- Drive belt and crawler in one, for one side of a 12.5 kg pool robot. It links a driven pulley to two end wheels.
- Datum: midpoint between the end wheels' axes. End wheels at ±200 mm; pulley at 0, 68 mm up; two guide wheels at ±65 mm, 51 mm up, pressing from outside. No centre can be adjusted.
- Pulley: 18 grooves, rim radius 19.8 mm. End wheels: 26 grooves, rim radius 29.2 mm. Grooves are 4.4 mm wide at the rim, 2.9 mm at the bottom, 2.5 mm deep. They suit a pitch of 7.42 mm, 1.5 mm outside the rim.
- Guide wheels: six shoes 7.6 mm wide on a 19.8 mm radius, open between.
- Room: 24.8 mm between wheel flanges; beyond 31 mm radius, 7 mm more on the outer side. A fixed arch of 28.4 mm radius stands over the pulley.
- Pulley torque: 4.1 N m peak.
- Chlorinated water, sun, rough concrete.
- 24,000 a year.

With fixed centres, the belt has to make its own tension. I mould it in TPU of 95 Shore A, endless, so there is no joint to fail.

The stretched path takes 141 pitches of about 7.42 mm, 1,047 mm. The free band is 14 mm shorter. That 1.36 % of stretch, at 57 N/mm² over 24 × 3 mm, pulls with 56 N.

The inner teeth are 2.2 mm high and 3.2 mm wide at the root, so they enter the 4.4 mm grooves freely. Peak torque is 193 N at the pitch line. Shared by about five teeth of 3.2 × 24 mm, it shears each root with 0.5 N/mm².

The 47 outer lugs stand at every third tooth, which is the spacing of the guide wheels' six shoes, so they pass between them. They are 5 mm high, which leaves 0.6 mm under the arch. They also reach 4 mm past the band's outer edge, for a wider footprint.

The model, in FreeCAD:

```python
"""Track. An endless band of TPU, 95 Shore A. x runs along the robot, y is up and z points out to its side; the functions call x and y by the robot's names, y and z.
The brief's datum lies at x = 0, y = 54, and the band runs from z = 196 to 220."""

import math
import FreeCAD as App
import Part
from FreeCAD import Vector

POSTS = [(65, 105), (107, 46)]  # (y, z) of two posts on the robot's side; the first carries a guide wheel, the second isn't used here
AXLE_Y = 200
AXLE_Z = 54
TRACK_FROM, TRACK_TO, TRACK_T, LUGS, LUG_H, LUG_BASE, LUG_TIP, LUG_OUT = 196, 220, 3, 47, 5, 7.6, 3.8, 4
PITCH, TOOTH_H, TOOTH_BASE, TOOTH_TIP, TEETH_A_LUG = 7.42, 2.2, 3.4, 2, 3  # the pitch holds on the middle line of the stretched band
TRACK_BITE = 1.4  # the free track lies so far inside each wheel: it is 14 mm short, and pulls with 56 N when stretched on
WHEEL_TEETH, PULLEY_TEETH, GUIDE_SHOES, DRIVE_Z = 26, 18, 6, 122
WHEEL_R, PULLEY_R, GUIDE_R = (teeth * PITCH / (2 * math.pi) - TRACK_T / 2 for teeth in (WHEEL_TEETH, PULLEY_TEETH, GUIDE_SHOES * TEETH_A_LUG))


def track_path():
    """The free track's middle line, from the middle of the lower run toward +y: (length, curvature) of each stretch."""
    y, z = POSTS[0]
    wheel, guide, pulley = (r + TRACK_T / 2 - TRACK_BITE for r in (WHEEL_R, GUIDE_R, PULLEY_R))
    low, high = math.hypot(AXLE_Y - y, z - AXLE_Z), math.hypot(y, DRIVE_Z - z)
    dip = math.asin((wheel + guide) / low) - math.atan2(z - AXLE_Z, AXLE_Y - y)
    climb = math.asin((guide + pulley) / high) + math.atan2(DRIVE_Z - z, y)
    half = [(AXLE_Y, 0), ((math.pi + dip) * wheel, 1 / wheel), (math.sqrt(low ** 2 - (wheel + guide) ** 2), 0), ((climb + dip) * guide, -1 / guide), (math.sqrt(high ** 2 - (guide + pulley) ** 2), 0)]
    return [*half, (2 * climb * pulley, 1 / pulley), *half[::-1]]


def on_track(along, out=0.0):
    """The point (y, z) that lies so far along the track and so far outside its inner face."""
    y, z, turn, along, out = 0, AXLE_Z - WHEEL_R - TRACK_T / 2 + TRACK_BITE, 0, along % track_length(), out - TRACK_T / 2
    for length, curve in track_path():
        run = min(along, length)
        if curve:
            y, z = y + (math.sin(turn + run * curve) - math.sin(turn)) / curve, z - (math.cos(turn + run * curve) - math.cos(turn)) / curve
        else:
            y, z = y + run * math.cos(turn), z + run * math.sin(turn)
        turn, along = turn + run * curve, along - run
    return y + out * math.sin(turn), z - out * math.cos(turn)


def track_length():
    return sum(length for length, _ in track_path())


def track_face(out, level):
    """All inside the line that runs so far outside the track's inner face."""
    edges, done = [], 0
    for length, curve in track_path():
        a, middle, b = (Vector(*on_track(done + length * share, out), level) for share in (0, 0.5, 1))
        edges.append((Part.Arc(a, middle, b) if curve else Part.LineSegment(a, b)).toShape())
        done += length
    return Part.Face(Part.Wire(edges))


length = track_length()
cleats = [(k * length / LUGS, ((-LUG_BASE, TRACK_T - 0.6), (LUG_BASE, TRACK_T - 0.6), (LUG_TIP + 1.4, TRACK_T + LUG_H - 1), (LUG_TIP - 0.6, TRACK_T + LUG_H), (0.6 - LUG_TIP, TRACK_T + LUG_H), (-LUG_TIP - 1.4, TRACK_T + LUG_H - 1))) for k in range(LUGS)]
cleats += [(k * length / LUGS / TEETH_A_LUG, ((-TOOTH_BASE, 0.4), (-TOOTH_TIP, -TOOTH_H), (TOOTH_TIP, -TOOTH_H), (TOOTH_BASE, 0.4))) for k in range(LUGS * TEETH_A_LUG)]
faces = []
for along, shape in cleats:
    foot = Vector(*on_track(along), TRACK_FROM)
    out = Vector(*on_track(along, 1), TRACK_FROM) - foot
    points = [foot + Vector(-out.y, out.x, 0) * (width / 2) + out * high for width, high in shape]
    faces.append(Part.Face(Part.makePolygon(points + points[:1])))

across = Vector(0, 0, TRACK_TO - TRACK_FROM)
past = Vector(0, 0, LUG_OUT)
band = track_face(TRACK_T, TRACK_FROM).extrude(across).cut(track_face(0, TRACK_FROM).extrude(across))
lugs = [face.extrude(across + past) for face in faces[:LUGS]]  # the lugs stand out past the band's outer edge
teeth = [face.extrude(across) for face in faces[LUGS:]]
track = band.multiFuse(lugs + teeth)
track = track.cut(track_face(TRACK_T, TRACK_TO).extrude(past)).removeSplitter()

result = track
Part.show(result)
```
